The first aid bag under our drone hangs by a stiff eye on its top. We need the part that receives the eye, 120 a year.

Datum is the underside of the battery tray at its centre; y runs to the rear.
- Tray: 3 mm sheet, with countersunk holes for M3 screws from above at x ±19, y ±14.
- A 6 mm steel rod runs along y, 12.5 mm below the tray, and carries the eye. It is drawn to the rear to let the bag go. A clip on it must stop against your part at y 20, pressed by a 9 N spring.
- Eye: 15 mm thick along y; its top is 8 mm below the tray. It comes in from the left or the right.
- The bag's top lies 22 mm below the tray.

The bag weighs up to 5 kg, or 147 N in a 3 g landing. Bystanders take it off, in any weather.

The rod needs support on both sides of the eye, so the part is a fork. It is a block of 52 x 40 x 19 mm with a slot 16 mm wide, which leaves 0.5 mm on each side of the eye. The slot runs right through from left to right, so the eye goes in from either side.

With only 16 mm between the cheeks, 147 N bends the rod by at most 147 × 16 / 4 = 588 N mm, or 28 MPa. The cheeks are 12 mm thick, so each guides the rod over some length. Their holes are 6.2 mm, loose enough to slide when dirty.

The block's rear face lies at y 20, where the clip stops. Its bottom is 3 mm above the bag. A 4 mm roof joins the cheeks and clears the eye by about 4 mm.

Four M3 threads, 8 mm deep, go into the cheeks from the top, so nothing sticks out below. At 120 a year it is milled from 6061-T6 and anodised, with no tool to pay for.

The part in CadQuery (millimetres):

```python
"""Bag hanger. A fork under the tray, open to both sides; z = 0 is its top."""

import cadquery as cq

TAP_DRILL = {3: 2.5, 4: 3.3, 5: 4.2}
PITCH = {3: 0.5, 4: 0.7, 5: 0.8, 6: 1}
TRAY_Z = 269
HANGER_W, HANGER_D, HANGER_H, HANGER_GAP, HANGER_ROOF, HANGER_CORNER = 52, 40, 19, 16, 4, 4
HANGER_SCREWS, BAG_PIN_Z = [(x, y) for x in (-19, 19) for y in (-14, 14)], 256.5
RELEASE_D = 6


def tapped(size, points, depth):
    """A blind tapped hole: the thread, and the tap drill three pitches deeper."""
    thread = cq.Workplane("XY").pushPoints(points).circle(size / 2).extrude(-depth)
    drill = cq.Workplane("XY").pushPoints(points).circle(TAP_DRILL[size] / 2).extrude(-(depth + 3 * PITCH[size]))
    return thread.union(drill)


HANGER_THREAD, BAG_PIN_HOLE = 8, RELEASE_D + 0.2

gap = (
    cq.Workplane("XY", origin=(0, 0, -HANGER_H))
    .rect(2 * HANGER_W, HANGER_GAP)
    .extrude(HANGER_H - HANGER_ROOF)
)
bag_pin = (
    cq.Workplane("XZ", origin=(0, 0, BAG_PIN_Z - TRAY_Z))
    .circle(BAG_PIN_HOLE / 2)
    .extrude(HANGER_D, both=True)
)

hanger = (
    cq.Workplane("XY")
    .rect(HANGER_W, HANGER_D)
    .extrude(-HANGER_H)
    .edges("|Z")
    .fillet(HANGER_CORNER)
    .cut(gap)
    .cut(bag_pin)
    .cut(tapped(3, HANGER_SCREWS, HANGER_THREAD))
)

result = hanger
```
